A rider in gloves opens and shuts the chin vent of a helmet by pushing this piece 6 mm up or down behind a 2 mm thick cover, in sun, rain and dust. Measured from the middle of the cover's upright slot, which is 9.4 mm wide and 37.1 mm high, six air inlets 4 mm wide and 5 mm high lie at 8.9 mm to either side and at heights of -15, -3 and +9 mm; up is shut. Behind the cover there is a channel 25 mm wide, from -26.5 to +20.3 mm high, with the helmet's shell about 5 mm behind the cover's back. A soft foam filter, 18 x 34 mm and centred at -3 mm, begins 1.3 mm behind the cover and can serve as a brake; 40,000 are needed a year.

Opening and shutting six inlets with a 6 mm push suggests a plate with the same six holes. Pushed up, its solid webs cover each 5 mm inlet with 1 mm to spare above and below. I mould it in ASA, which keeps its colour in sunlight.

The plate is 24.2 x 39.6 mm, so it runs in the 25 mm channel and, when shut, also covers the free end of the slot. At 1.8 mm thick, it presses 0.5 mm into the filter, whose friction holds it. Two runners, 3.1 mm deep, stand on its back outside the filter and bear on the shell, so a push cannot tip the plate inward.

The knob is 31 mm long, which leaves 6.1 mm of travel in the slot. It stands 2.2 mm out of the cover, with ribs for the glove, and is hollow from behind to keep the walls near 2 mm; only its front is thicker in places, 3 mm at the pad below the ribs and 3.4 mm at the ribs themselves.

The model, in FreeCAD:

```python
"""Chin shutter. Open; the plate's front lies on z = 0.

y points up and z out of the cover; the middle of the cover's slot is at x = 0, y = 51.5.
"""

import math

import FreeCAD as App
import Part
from FreeCAD import Vector

NOSE_T = 2
KNOB = (9, 31)
KNOB_Z = 48.5
SHUTTER = (24.2, 39.6)
SHUTTER_T = 1.8
INLETS = [(y, z) for y in (-8.9, 8.9) for z in (36.5, 48.5, 60.5)]
INLET, RUNNER = (4, 5), (1.2, 32, 3.1)  # two runners on the shutter's back bear on the shell

high = NOSE_T + 2.2


def rounded_plate(length, width, radius, x, y):
    """Plate behind z = 0, centred on x, y, with rounded corners."""
    box = Part.makeBox(
        length, width, SHUTTER_T, Vector(x - length / 2, y - width / 2, -SHUTTER_T)
    )
    upright = [e for e in box.Edges if e.BoundBox.ZLength > SHUTTER_T / 2]
    return box.makeFillet(radius, upright)


def frustum(length, width, height, inset_x, inset_y):
    """Block on the origin whose far end is inset on each side; a negative height points down."""
    x, y = length / 2, width / 2
    x2, y2 = x - inset_x, y - inset_y
    wedge = Part.makeWedge(-x, 0, -y, -y2, -x2, x, abs(height), y, y2, x2)
    wedge.rotate(Vector(0, 0, 0), Vector(1, 0, 0), 90 if height > 0 else -90)
    return wedge


def tapered_block(length, width, height, taper, position):
    """Block with sharp corners, narrowing from its base at position."""
    inset = abs(height) * math.tan(math.radians(taper))
    block = frustum(length, width, height, inset, inset)
    block.translate(position)
    return block


def rounded_block(length, width, radius, height, taper, position):
    """Upward block with conical corners, narrowing from its base at position."""
    inset = height * math.tan(math.radians(taper))
    x, y = length / 2 - radius, width / 2 - radius
    along = frustum(2 * x, width, height, 0, inset)
    across = frustum(length, 2 * y, height, inset, 0)
    corners = []
    for i, centre in enumerate([(x, y), (-x, y), (-x, -y), (x, -y)]):
        corner = Part.makeCone(
            radius, radius - inset, height, Vector(0, 0, 0), Vector(0, 0, 1), 90
        )
        corner.rotate(Vector(0, 0, 0), Vector(0, 0, 1), 90 * i)
        corner.translate(Vector(*centre, 0))
        corners.append(corner)
    block = along.multiFuse([across] + corners).removeSplitter()
    block.translate(position)
    return block


inlets = [rounded_plate(*INLET, 0.8, x, y) for x, y in INLETS]
shutter = rounded_plate(*SHUTTER, 2, 0, KNOB_Z - 3).cut(inlets)

knob = rounded_block(*KNOB, 1, high, 1, Vector(0, KNOB_Z, 0))
ridges = [
    tapered_block(KNOB[0] - 1, 3.4, 1.6, 30, Vector(0, KNOB_Z + 7.5 + dy, high))
    for dy in (-5.5, 0, 5.5)
]
pad = tapered_block(KNOB[0] - 1, 12, 1.2, 10, Vector(0, KNOB_Z - 8.5, high))
runners = [
    tapered_block(
        *RUNNER[:2],
        -RUNNER[2],
        1,
        Vector(side * (SHUTTER[0] - RUNNER[0]) / 2, KNOB_Z - 3, -SHUTTER_T),
    )
    for side in (-1, 1)
]
hollow = rounded_block(
    KNOB[0] - 4, KNOB[1] - 4, 1, high, 1, Vector(0, KNOB_Z, -SHUTTER_T)
)

result = shutter.multiFuse([knob, pad] + ridges + runners).cut(hollow).removeSplitter()
Part.show(result)
```
